The job is to close the right side of an alternator's cover on a mower's deck. The rest of the cover, a sheet roof with a downturned lap, exists already.

Datum: deck top, machine's middle line, front bolt hole. The lap's inner face is 100 mm right of the middle and hangs from the roof down to 195 mm; the roof's underside is at 217.5 mm. Roof and lap run from 19 mm ahead of the front bolt hole to 92 mm behind it. Wall and lap are joined for good. Two M6 bolts come up through the deck, 115 mm from the middle, at 0 and 72 mm rearward.

Three cables from the control box must enter 57 mm rearward and 171 high, through a split grommet for a 25 mm hole in 1.5 mm sheet. A small relay hangs inside from one M5 screw, 7 mm rearward and 183 high. The alternator behind the wall is 124 mm high and sheds some 0.6 kW. Engine cowl 25 mm ahead. Wet grass, vibration, 400 a year.

One fold is enough: an upright sheet with a 28 mm foot turned outward, where the deck bolts can be reached. The grommet asks for 1.5 mm sheet, and DC01 folds and spot welds well. The outline and all holes are laser cut.

The wall ends at 214.5 mm, 3 mm below the roof, so it slides up behind the lap without touching the roof. About 19 mm of overlap is left for the welds.

Two rows of seven upright slots, 48 × 5 mm, lie between 27 and 137 mm high, beside the alternator's body. They let warm air out and keep fingers from its fan. The 25 mm cable hole begins 21 mm above them, in plain sheet that holds the grommet firmly. The relay's hole is 5.5 mm.

Clinch nuts sit in two 8.7 mm holes in the foot, so the deck bolts go in from below with one spanner. The wall is 111 mm long and clears the engine's cowl by 6 mm.

CAD program (FreeCAD, mm):

```python
"""Cover wall. x points to the rear, y to the right from the machine's middle, and z up from the deck's top; the front bolt hole lies at x = 165."""

import math

import FreeCAD as App
import Part
from FreeCAD import Vector

SHEET_T = 1.5
CLEAR = {4: 4.5, 5: 5.5, 6: 6.6, 8: 9, 10: 11, 12: 13}  # clearance holes
CLINCH_HOLE = {5: 6.4, 6: 8.7}
DECK_TOP = 251
GUARD_Y = 100
GUARD_FOOT = 28
GUARD_BOLT_Y = 115
COVER_BOLT_XS = (165, 237)
COVER_FRONT = 146
COVER_REAR = 257
COVER_H = 219
COVER_GROMMET, RELAY_AT = (222, 422), (172, 434)  # x and z of the cable hole and the relay's hole; these z count from the ground, as DECK_TOP does
GROMMET_HOLE = 25


def bent_section():
    """The section of the wall and its foot, with a bend of the sheet's thickness as inside radius."""
    inner, outer = SHEET_T, 2 * SHEET_T
    left = GUARD_Y - SHEET_T
    foot_end = GUARD_Y + GUARD_FOOT
    top = COVER_H - 3 * SHEET_T
    cy, cz = left + outer, outer  # the bend's centre
    c45 = math.cos(math.radians(45))

    def p(y, z):
        return Vector(COVER_FRONT, y, z)

    return Part.Face(Part.Wire([
        Part.LineSegment(p(foot_end, 0), p(cy, 0)).toShape(),
        Part.Arc(p(cy, 0), p(cy - outer * c45, cz - outer * c45), p(left, cz)).toShape(),
        Part.LineSegment(p(left, cz), p(left, top)).toShape(),
        Part.LineSegment(p(left, top), p(GUARD_Y, top)).toShape(),
        Part.LineSegment(p(GUARD_Y, top), p(GUARD_Y, cz)).toShape(),
        Part.Arc(p(GUARD_Y, cz), p(cy - inner * c45, cz - inner * c45), p(cy, SHEET_T)).toShape(),
        Part.LineSegment(p(cy, SHEET_T), p(foot_end, SHEET_T)).toShape(),
        Part.LineSegment(p(foot_end, SHEET_T), p(foot_end, 0)).toShape(),
    ]))


def upright_slot(length, width):
    """A cutter for an upright slot through the wall, centred on x = 0 and z = 0."""
    r = width / 2
    h = length / 2 - r
    y = GUARD_Y - 2 * SHEET_T
    profile = Part.Wire([
        Part.LineSegment(Vector(r, y, -h), Vector(r, y, h)).toShape(),
        Part.Arc(Vector(r, y, h), Vector(0, y, h + r), Vector(-r, y, h)).toShape(),
        Part.LineSegment(Vector(-r, y, h), Vector(-r, y, -h)).toShape(),
        Part.Arc(Vector(-r, y, -h), Vector(0, y, -h - r), Vector(r, y, -h)).toShape(),
    ])
    return Part.Face(profile).extrude(Vector(0, 3 * SHEET_T, 0))


wall = bent_section().extrude(Vector(COVER_REAR - COVER_FRONT, 0, 0))

# vents
slot = upright_slot(48, 5)
cutters = []
for i in range(7):
    for j in range(2):
        x = (COVER_FRONT + COVER_REAR) / 2 + (i - 3) * 13
        z = 82 + (j - 0.5) * 62
        cutters.append(slot.translated(Vector(x, 0, z)))

# clinch nut holes
for x in COVER_BOLT_XS:
    cutters.append(Part.makeCylinder(CLINCH_HOLE[6] / 2, 3 * SHEET_T, Vector(x, GUARD_BOLT_Y, -SHEET_T)))

# cable hole and relay's hole
for (x, z), d in ((COVER_GROMMET, GROMMET_HOLE), (RELAY_AT, CLEAR[5])):
    cutters.append(Part.makeCylinder(d / 2, 3 * SHEET_T, Vector(x, GUARD_Y - 2 * SHEET_T, z - DECK_TOP), Vector(0, 1, 0)))

wall = wall.cut(cutters)

result = wall
Part.show(result)
```
